In a crawler's wheel drive, the push of the gears must not reach the gearhead's slim output shaft, so this piece carries the pinion's bearing and leads the load into the motor's mount. Measured from the gearhead's face, the mount is a plate from 0 to 8 mm with a 20 mm bore, of which the gearhead's spigot fills the first 2 mm; four M3 threads in the gearhead lie behind it on a 26 mm circle, the 8 mm shaft runs through the middle, and the bearing, 15 x 24 x 5 mm, sits from 17 to 22 mm inside a hollow pinion that starts at 14 mm and has its floor at 23 mm. The gears push sideways with 470 N at the bearing's middle, and 48 pieces are needed a year.

Everything here is round and must share one axis, so the piece is turned from 6061 bar. A 19.98 mm spigot, 4 mm long, centres it in the bore that also centres the gearhead, and a 14.98 mm seat carries the bearing's inner ring against a 17 mm shoulder.

A flange of 35 x 3 mm lies on the mount. Four countersunk M3 screws pass through flange and mount into the gearhead, so one set of screws clamps all three, and their heads stay flush below the turning pinion. The gap to the pinion is 3 mm.

The 9 mm bore leaves 0.5 mm round the shaft, so the two never touch. At the root of the neck, 470 N x 8.5 mm = 4 N m gives about 9 MPa, so aluminium is ample. The nose ends at 22 mm, 1 mm short of the pinion's floor.

The model, in CadQuery:

```python
"""Pinion carrier."""

import cadquery as cq

CLEAR = {3: 3.4, 4: 4.5, 5: 5.5, 6: 6.6}
SINK = {3: 6.8, 4: 9}  # countersinks for ISO 10642
PINION_W = 11
PINION_Z = 14
CUP_BORE = 15
CUP_W = 5
CUP_Z = PINION_Z + (PINION_W - CUP_W) / 2
CARRIER_D, CARRIER_T, CARRIER_IN, CARRIER_NECK_D, CARRIER_BORE, CARRIER_PLAY = 35, 3, 4, 17, 9, 0.02
MOTOR_PILOT = 20
MOTOR_PCD = 26
MOUNT_T = 8


def make_pinion_carrier():
    """It centres in the same bore of the mount as the gearhead, and reaches into the pinion."""
    pilot, flange, neck, seat, bore = (d / 2 for d in (MOTOR_PILOT - CARRIER_PLAY, CARRIER_D, CARRIER_NECK_D, CUP_BORE - CARRIER_PLAY, CARRIER_BORE))
    z0, face, z1 = MOUNT_T - CARRIER_IN, MOUNT_T + CARRIER_T, CUP_Z + CUP_W
    profile = [
        (bore, z0),
        (pilot - 0.4, z0),
        (pilot, z0 + 0.4),
        (pilot, MOUNT_T),
        (flange, MOUNT_T),
        (flange, face),
        (neck, face),
        (neck, CUP_Z),
        (seat, CUP_Z),
        (seat, z1 - 0.4),
        (seat - 0.4, z1),
        (bore, z1),
    ]
    return (
        cq.Workplane("XZ")
        .polyline(profile)
        .close()
        .revolve(360, (0, 0), (0, 1))
        .copyWorkplane(cq.Workplane("XY", origin=(0, 0, face)))
        .polarArray(MOTOR_PCD / 2, 45, 360, 4)
        .cskHole(CLEAR[3], SINK[3], 90)
    )


result = make_pinion_carrier()
```
